A robot's forearm is a tube, and its elbow is a fork of two cheeks. This piece joins them. Distances run from the elbow axis along the forearm.

- Cheeks: 8 mm thick, 44 wide, 63 apart inside, ending at 52 mm. Each has two M5 clearance holes at 45 mm, 11 to each side of the middle.
- The upper arm's housing, 70 mm across, turns between the cheeks.
- Tube: 62 mm bore, 69 outside, its end at 55 mm. Six M3 screw holes sit 6 mm in from that end, the first square to the elbow axis. A drive inside the tube comes within 13 mm of the end.
- A 4.2 mm cable comes through one cheek at 44 mm, crosses the middle and enters the back of the drive in the tube 22 mm off the tube's axis, on the side away from that cheek.
- The elbow drive gives 50 N m at peak, and so does the forearm's twist.
- Yearly need: 600.

The piece has a block for the cheeks above and a round spigot for the tube below. It is milled from both sides of a 6061-T6 block.

The block fills the 63 mm between the cheeks, from 39 to 52 mm. That leaves 4 mm to the turning housing and gives the M5 threads, 11 mm deep at each end, metal all round. Under it a 3 mm ledge carries the cheeks' ends, so the elbow's torque is shared between ledge and screws. The ledge's outline swells to the tube's 69 mm.

The spigot is 12 mm long, which stops 1 mm short of the drive, with a 6 mm wall for the six M3 threads. A twist of 50 N m loads each with 50 / (6 × 0.031) = 270 N.

A 36 mm hole runs down the middle, and an 8 mm channel from the side leads the cable into it. In the spigot the hole widens to 50 mm, since the cable's far side lies 22 + 2.1 = 24.1 mm from the axis where it enters the drive.

CAD program (FreeCAD, mm):

```python
"""Elbow bridge."""

import math
import FreeCAD as App
import Part
from FreeCAD import Vector

# The small joint module
HOUSING_D = 62  # housing diameter
GEAR_END = 21  # depth of the gear room
WALL = 3  # of the link that the housing is screwed to

CAP_END = 37
SLIP = 0.04
LEAD_IN = 0.5
PITCH = {2: 0.4, 2.5: 0.45, 3: 0.5, 4: 0.7, 5: 0.8, 6: 1}
GAP = 1  # between links that turn on each other
SLEEVE_D = 69
ARM_SPIGOT = 12

# The arm's fork: two cheeks astride a barrel
ARM_LENGTH = 52
ARM_WIDTH = 44  # at the end
ARM_THICK = 8
ARM_SCREWS = ((11, 45),)  # M5, into the piece between the cheeks: (x, distance from the axis)
ARM_CABLE = 44  # where the lead goes in through the driven cheek

MIDDLE = (WALL - GEAR_END - CAP_END) / 2  # the z of the middle plane of a joint
CHEEK_INSIDE = WALL + GAP - MIDDLE  # from the middle of a joint to the inner face of a cheek
ELBOW_BRIDGE = ARM_LENGTH + 3
TOP = 39


def drill(shape, places, d, depth):
    """Holes that go down from each place, a point and a direction."""
    return shape.cut([Part.makeCylinder(d / 2, depth, point, way) for point, way in places])


def tap(shape, places, thread, depth):
    """Blind tapped holes; the core hole runs on under the thread."""
    shape = drill(shape, places, thread, depth)
    return drill(shape, places, thread - PITCH[thread], depth + 2 * PITCH[thread])


def radial(d, count, z):
    """Places round a cylinder, with the holes toward its axis."""
    places = []
    for k in range(count):
        a = 2 * math.pi * k / count
        out = Vector(math.cos(a), math.sin(a), 0)
        places.append((out * (d / 2) + Vector(0, 0, z), -out))
    return places


def bridge_body():
    """A block between the cheeks, and a ledge under the cheeks' ends."""
    block = Part.makeBox(ARM_WIDTH, 2 * CHEEK_INSIDE, ARM_LENGTH - TOP,
                         Vector(-ARM_WIDTH / 2, -CHEEK_INSIDE, -ARM_LENGTH))
    upright = [e for e in block.Edges if e.BoundBox.ZLength > ARM_LENGTH - TOP - 0.01]
    block = block.makeFillet(3, upright)
    ledge = bridge_plan(-ELBOW_BRIDGE).extrude(Vector(0, 0, ELBOW_BRIDGE - ARM_LENGTH))
    return block.fuse(ledge)


def bridge_plan(z):
    x, y = ARM_WIDTH / 2 - 2, CHEEK_INSIDE + ARM_THICK
    a, b, c, d = Vector(-x, -y, z), Vector(x, -y, z), Vector(x, y, z), Vector(-x, y, z)
    edges = [
        Part.LineSegment(a, b).toShape(),
        Part.Arc(b, Vector(SLEEVE_D / 2, 0, z), c).toShape(),
        Part.LineSegment(c, d).toShape(),
        Part.Arc(d, Vector(-SLEEVE_D / 2, 0, z), a).toShape(),
    ]
    return Part.Face(Part.Wire(edges))


# Spigot under the ledge
end = -ELBOW_BRIDGE - ARM_SPIGOT
r = (HOUSING_D - SLIP) / 2
outline = [
    Vector(25, 0, -ELBOW_BRIDGE),
    Vector(r, 0, -ELBOW_BRIDGE),
    Vector(r, 0, end + LEAD_IN),
    Vector(r - LEAD_IN, 0, end),
    Vector(25, 0, end),
]
half = Part.Face(Part.makePolygon(outline + outline[:1]))
spigot = half.revolve(Vector(0, 0, 0), Vector(0, 0, 1), 360)

part = bridge_body().fuse(spigot).removeSplitter()
part = drill(part, [(Vector(0, 0, -TOP), Vector(0, 0, -1))], 36, ELBOW_BRIDGE)

# Cable channel
depth = ARM_CABLE + 5 - TOP
part = part.cut(Part.makeBox(8, 2 * CHEEK_INSIDE, depth, Vector(-4, -2 * CHEEK_INSIDE, -TOP - depth)))

cheek_threads = [(Vector(way * x, side * CHEEK_INSIDE, -z), Vector(0, -side, 0))
                 for side in (-1, 1) for x, z in ARM_SCREWS for way in (1, -1)]
part = tap(part, cheek_threads, 5, 11)
part = drill(part, radial(HOUSING_D, 6, -ELBOW_BRIDGE - ARM_SPIGOT / 2), 3, 7)

result = part.removeSplitter()
Part.show(result)
```
